A sprung arm presses a drive wheel to the floor. This part holds the spring's upper end, guides the spring, sets its load and carries the arm's end stops.

Heights are below the underside of the plate above.

- Plate: 8 mm thick with an M12 thread. There is 24 mm of room above its underside. A 6 mm lock nut sits below it.
- Spring: 24 mm inside, 30 mm outside, 5 N/mm. At rest it spans from 21 to 77 mm.
- The arm's seat has a 17 mm hole. Its upper stop face is at 73 mm, its lower face at 87 mm, and it moves about 18 mm each way. The arm's pivot is 260 mm to one side, at 82 mm.
- Stops: two rubber rings, 22 mm outside, 11 mm bore, 8 mm thick. The lower one is held by a washer and an M8 nut.
- Spring load adjustable by 25 N either way; end-stop load 260 N.
- Nothing may reach below 137 mm.
- 300 a year.

One turned piece does all four jobs. I make it from 30 mm hexagon bar in C45, zinc plated, so the spanner flats are already on the stock.

The spring bears under a hexagon 7 mm high, and a 22 mm collar below centres it. An M12 stud above screws into the plate. Turning the post 5 mm up or down changes the spring by 5 × 5 = 25 N, and the stud's 27 mm length keeps 7 mm of thread engaged throughout.

Below the collar runs a 12 mm rod, which leaves 2.5 mm all round in the seat's hole at rest. As the arm swings up, the hole tilts and draws back toward the pivot: 1.3 mm is left at the upper stop, and 0.7 mm if the post is screwed 5 mm up. The collar ends 25.9 mm under the spring's face and backs the upper rubber ring. The rod steps down to 8 mm at 92.1 mm under that face, where the washer stops under the lower ring. Both rings then stand 18.1 mm from the seat at mid setting. They move with the post: screwed 5 mm up it leaves only 13.1 mm below the seat, and screwed 5 mm down only 13.1 mm above it, so the arm loses 5 mm of its travel that way. That misses the brief, which wants the 25 N of adjustment and the 18 mm together. To have both, the post must stay at mid setting and the load be changed with the spring: one of the same rate, but 5 mm longer or shorter when free, gives 5 × 5 = 25 N more or less. At 260 N the M8 end carries only 260 / 36.6 = 7 MPa.

The part in CadQuery (millimetres):

```python
"""Spring post, upright. z = 0 is the hexagon's underside, where the spring bears: 21 mm below the plate's underside at mid setting."""

import math
import cadquery as cq

SEAT_T = 10
SEAT_SPIGOT = (23, 4)
SPRING_L = 56
PAD_D, PAD_T, PAD_GAP = 22, 8, 18.1
ROD_D, ROD_STUD, ROD_TIP, ROD_HEX = 12, 27, 14, (30, 7)  # screwed 5 up or down by its hexagon, the post changes the spring's load by 25 N
ROD_SHOULDER = SPRING_L - SEAT_SPIGOT[1] - PAD_GAP - PAD_T
ROD_END = SPRING_L + SEAT_T + PAD_GAP + PAD_T


def chamfered(profile):
    """A turned profile of (diameter, z) or (diameter, z, chamfer), with each chamfer as two points."""
    points = []
    for before, (d, z, *size), after in zip([profile[-1], *profile], profile, [*profile[1:], profile[0]]):
        for near in (before, after) if size else ():
            share = size[0] / math.hypot((near[0] - d) / 2, near[1] - z)
            points.append((d + (near[0] - d) * share, z + (near[1] - z) * share))
        points += [] if size else [(d, z)]
    return points


ROD_TOP = ROD_HEX[1] + ROD_STUD
ROD = [
    (0, -ROD_END - ROD_TIP), (8, -ROD_END - ROD_TIP, 1), (8, -ROD_END), (ROD_D, -ROD_END, 0.5), (ROD_D, -ROD_SHOULDER), (PAD_D, -ROD_SHOULDER, 1), (PAD_D, 0),
    (ROD_HEX[0] + 5, 0, 2), (ROD_HEX[0] + 5, ROD_HEX[1], 2), (ROD_D, ROD_HEX[1]), (ROD_D, ROD_TOP, 1), (0, ROD_TOP),
]

turned = (
    cq.Workplane("XZ")
    .polyline([(d / 2, z) for d, z in chamfered(ROD)])
    .close()
    .revolve(360, (0, 0, 0), (0, 1, 0))
)

post = (
    cq.Workplane("XY")
    .workplane(offset=ROD_TOP)
    .polygon(6, ROD_HEX[0] / math.cos(math.pi / 6))
    .extrude(ROD[0][1] - ROD_TOP)
    .intersect(turned)
)

result = post
```
